A cabinet's sides are closed down to the floor by a skirt between the front and rear posts. One design must fit left and right. Datum: outer side face x 0, inward positive; floor z 0; mm.

- The posts stand 352 apart, with their side walls flush at x 0.
- The side panel's lower rim bears on the skirt from z 150 up.
- The floor's rim is welded to the inside, z 100 to 120.
- At the rear end a foot plate, 6 thick, lies on the ground and reaches 16 into the span. Its edge slants from x 18 at the post to x 26.
- Pallet forks pass inside, from x 130 on.
- If the ground is high in the middle, each skirt bears half of 600 kg, 2.9 kN.
- Dry indoor floor.
- 400 a year.

I fold the skirt from 2 mm steel sheet, laser cut, and weld it between the posts before powder coating. It is 352 mm long and 170 mm high, so the side panel's rim gets a 20 mm lap above z 150.

A flange 56 mm wide lies on the ground. On ground that is high in the middle, the upright wall is a beam between the posts, with the load at mid-span: 2,900 × 352/4 = 255,000 N mm. Even without its flanges it can carry that, 255,000/(2 × 170²/6) = 26 MPa, where the sheet yields at 140 MPa or more. But its bare edge would bite into the floor. The flange spreads it. At the top a 20 mm flange keeps the wall straight.

The foot plate needs room at the rear end. There the lower flange is only 16 mm wide, and it widens on a slant to its full 56 mm, which it keeps for 141 mm in the middle. This clears the plate by 2 mm or more. The front end is cut the same way: turned round for the cabinet's other side, it becomes the rear end. So one blank and one set of folds serve both sides.

CAD program (build123d, mm):

```python
"""Skirt."""

from itertools import pairwise
from build123d import *

UP = (0, 0, 1)
BACK = (0, 1, 0)
RIGHT = (1, 0, 0)
CUT = Mode.SUBTRACT
SKIN = 1.5
FRAME = 2
BEND_RADII = {SKIN: 2}
DEPTH = 520
POST_SIDE = 112
FOOT_WIDTH = 56
RAIL_FLANGE = 20
SKIRT_HEIGHT = 170
SPAN_Y = DEPTH - POST_SIDE - FOOT_WIDTH
SKIRT_TOE = 16


def along(axis, section, start, end, mode=Mode.ADD):
    """Extrudes a section drawn in (y, z), (x, z) or (x, y) along x, y or z."""
    plane, way = {"x": (Plane.YZ.offset(start), RIGHT), "y": (Plane.XZ.offset(-start), BACK), "z": (Plane.XY.offset(start), UP)}[axis]
    extrude(plane * section, amount=end - start, dir=way, mode=mode)


def outline(*corners):
    with BuildSketch() as sketch:
        Polygon(*corners, align=None)
    return sketch.sketch


def folded(t, *corners):
    """The section of sheet folded square at each corner; the metal lies to the left of the way."""
    face, radius = [Vector(*corner) for corner in corners], BEND_RADII.get(t, t)
    lefts = [Vector(UP).cross(b - a).normalized() * t for a, b in pairwise(face)]
    other = [face[0] + lefts[0], *[p + m + n for p, m, n in zip(face[1:], lefts, lefts[1:])], face[-1] + lefts[-1]]
    with BuildSketch() as sketch:
        Polygon(*face, *other[::-1], align=None)
        for p, q, m, n in zip(face[1:], other[1:], lefts, lefts[1:]):
            outer, inner = (p, q) if m.cross(n).Z > 0 else (q, p)
            fillet(sketch.vertices().sort_by_distance(outer)[0], radius + t)
            fillet(sketch.vertices().sort_by_distance(inner)[0], radius)
    return sketch.sketch


with BuildPart() as part:
    along("y", folded(FRAME, (RAIL_FLANGE, SKIRT_HEIGHT), (0, SKIRT_HEIGHT), (0, 0), (FOOT_WIDTH, 0)), -SPAN_Y / 2, SPAN_Y / 2)
    for end in (-SPAN_Y / 2, SPAN_Y / 2):
        along("z", outline((SKIRT_TOE, end), (FOOT_WIDTH, end), (FOOT_WIDTH, 0.4 * end)), 0, FRAME, CUT)

result = part.part
```
